Second-stage worm of a miniature gearbox, driving an acetal disc. Requirements:
- Disc: 62 teeth, module 0.3, 20° pressure angle, right-handed helix of 13.3°, pitch radius 9.56, face 1.4 mm. The axes cross at 90°, 10.95 mm apart, of which 0.09 is extra room.
- Reduction 31:1.
- Steel axle: 0.98 mm seat, then a knurl of 1.02 over its crests, 1.5 long, up to a 1.3 mm collar. The collar's face is 1.8 mm from the disc's centre plane. The worm is pushed on from the free end and must not slip.
- Pocket round it: 4.4 mm long, centred on the disc, and 3.6 mm wide. The axle has 0.2 mm of end play.
- 1,750 rpm, greased; at stall about 1.3 mN·m and 2 N of thrust.
- Yearly need: 10,000.

62 teeth at 31:1 call for two starts, and the distance between the axes, less the extra room, leaves a pitch diameter of 2.6 mm. Two starts of module 0.3 on that diameter lean at 13.3°, which matches the disc.

I turn it from brass bar: brass cuts cleanly at this tooth size and runs well on greased acetal. Thread, outside and drilled hole come from one chucking, and the reamer follows that hole, so the thread runs true to the bore.

The worm is 3.2 mm over its threads and 1.85 at the root, which leaves 0.42 mm of brass round the 1.0 mm bore. That bore slips over the seat and is gripped only by the knurl's crests, with 0.02 mm of interference.

At 3.6 mm long it is centred on the disc when it meets the collar, and it keeps 0.4 mm from each end of the pocket, more than the axle can move. The ends are chamfered 0.25 mm.

The part in build123d (millimetres):

```python
"""Cross worm."""

import math
from build123d import *

MODULE, PRESSURE_ANGLE, BACKLASH = 0.3, 20, 0.015  # the backlash comes off each member's teeth
ADDENDUM, DEDENDUM = MODULE, 1.25 * MODULE
CROSS_WORM_D, CROSS_WORM_STARTS, CROSS_WORM_L = 2.6, 2, 3.6
WORM_CHAMFER, TIP_CHAMFER, BORE_CHAMFER = 0.25, 0.1, 0.05
GEAR_BORE = 1


def worm_thread(pitch_d, starts):
    """Lead, flank angle, and the groove's width at its root, all in a plane through the axis."""
    slant = math.cos(math.asin(starts * MODULE / pitch_d))
    pitch, flank = round(math.pi * MODULE / slant, 3), math.tan(math.radians(PRESSURE_ANGLE))
    return starts * pitch, PRESSURE_ANGLE, pitch / 2 + BACKLASH - 2 * DEDENDUM * flank


pitch_d = CROSS_WORM_D
starts = CROSS_WORM_STARTS
length = CROSS_WORM_L
bore = GEAR_BORE

lead, flank, root_w = worm_thread(pitch_d, starts)
root_r, tip_r, half = pitch_d / 2 - DEDENDUM, pitch_d / 2 + ADDENDUM, length / 2
mouth_r = tip_r + TIP_CHAMFER
mouth_w = root_w + 2 * (mouth_r - root_r) * math.tan(math.radians(flank))
with BuildPart() as groove:
    with BuildLine() as path:
        Helix(lead, lead, root_r)
    with BuildSketch(Plane.XZ):
        Polygon((root_r, -root_w / 2), (mouth_r, -mouth_w / 2), (mouth_r, mouth_w / 2), (root_r, root_w / 2), align=None)
    sweep(path=path.line, is_frenet=True)
with BuildPart() as blank:
    with Locations(Rot(0, 0, 45)):
        Cylinder(tip_r, length)
    chamfer(blank.edges().filter_by(GeomType.CIRCLE), WORM_CHAMFER)
    turns = math.ceil((half + mouth_w / 2) * starts / lead)
    for k in range(-turns - starts + 1, turns):
        with Locations((0, 0, k * lead / starts)):
            add(groove.part, mode=Mode.SUBTRACT)
    with Locations((0, 0, half)):
        CounterSinkHole(bore / 2, bore / 2 + BORE_CHAMFER, counter_sink_angle=90)

result = blank.part
```
